- Needed: 8,000 a year, for a small tracked robot used indoors.
- The piece is the outer half of a free-running track wheel. It supports the track and keeps its guide horns from wandering outward.
- Datum: the joint face with the inner half, z outward.
- Inner half, ABS: a 10.2 mm hub with a socket 8.15 mm across at its mouth and 4.2 mm deep. The two are joined for good.
- Axle: a fixed brass sleeve, 5.8 mm across, runs through and ends at z = 4.15 against a 9 mm washer. The wheel needs 0.45 mm of play there.
- Track: knuckles roll at a radius just under 23 mm; the outer faces of the guide horns are at z = 0.5.
- The wheel shares up to 28 N between this half and the other, running dry.

The washer and the horns fix where this disc can stand. Its hub ends at z = 3.7, which gives the 0.45 mm of play, and its rim starts at z = 1, half a millimetre from the horns.

It is an ABS moulding, like the piece that it is cemented to. An 8 mm spigot, 4 mm long, centres it in the socket with 0.15 mm for cement.

The rim is 45.8 mm across and 4 mm wide. It runs out to z = 5, past the hub's end, and so surrounds the 9 mm washer without touching it. A single 1.8 mm web joins rim and hub and stays close to the rim's middle.

The last 5 mm of the bore is a plain 6 mm land on the sleeve, under the rim that loads it. Inward of that the bore widens with draft, so the core pin draws easily and only the land needs a close size.

CAD program (CadQuery, mm):

```python
"""Idler disc. z points outward, and the joint face with the inner half lies at z = 25, so take 25 off for the brief's z."""

import math
import cadquery as cq

LEAD = 0.3  # lead-in chamfers
DRAFT = math.tan(math.radians(1))
WALL, ROOT_R = 1.8, 0.6
IDLER_D, IDLER_L = 45.8, 28.7
IDLER_BORE = 6
IDLER_LAND = 5
THIN_RIM = (26, 30)
IDLER_HUB_D = 10.2
IDLER_SEAM_Z, IDLER_SPIGOT_D, IDLER_SPIGOT_L = 25, 8, 4  # the halves are cemented on a spigot


def section(*points):
    """Half of a round piece, from (radius, z) corners; a third size rounds that corner."""
    corners = [p[:2] for p in points]
    half = cq.Sketch().polygon([*corners, corners[0]])
    for r, z, rounding in (p for p in points if len(p) == 3):
        half = half.reset().vertices(cq.selectors.NearestToPointSelector((r, z, 0))).fillet(rounding)
    return half.reset()


rim, bore, hub, spigot = IDLER_D / 2, IDLER_BORE / 2, IDLER_HUB_D / 2, IDLER_SPIGOT_D / 2
lean, end, tip = DRAFT * (THIN_RIM[1] - THIN_RIM[0]), IDLER_SEAM_Z - IDLER_SPIGOT_L, spigot - DRAFT * IDLER_SPIGOT_L
disc = cq.Workplane("XZ").placeSketch(section(
    (bore + LEAD, end), (tip - LEAD, end), (tip, end + LEAD), (spigot, IDLER_SEAM_Z), (hub, IDLER_SEAM_Z), (hub + lean, IDLER_L - WALL, ROOT_R),
    (rim - WALL - LEAD, IDLER_L - WALL, ROOT_R), (rim - WALL, THIN_RIM[0]), (rim - LEAD, THIN_RIM[0]), (rim - lean, THIN_RIM[0] + LEAD),
    (rim, IDLER_L), (rim, THIN_RIM[1] - LEAD), (rim - LEAD, THIN_RIM[1]), (rim - WALL, THIN_RIM[1]), (rim - WALL - LEAD, IDLER_L, ROOT_R), (bore, IDLER_L),
    (bore, IDLER_L - IDLER_LAND), (bore + DRAFT * (IDLER_L - IDLER_LAND - end), end + LEAD))).revolve(360, (0, 0, 0), (0, 1, 0))

result = disc
```
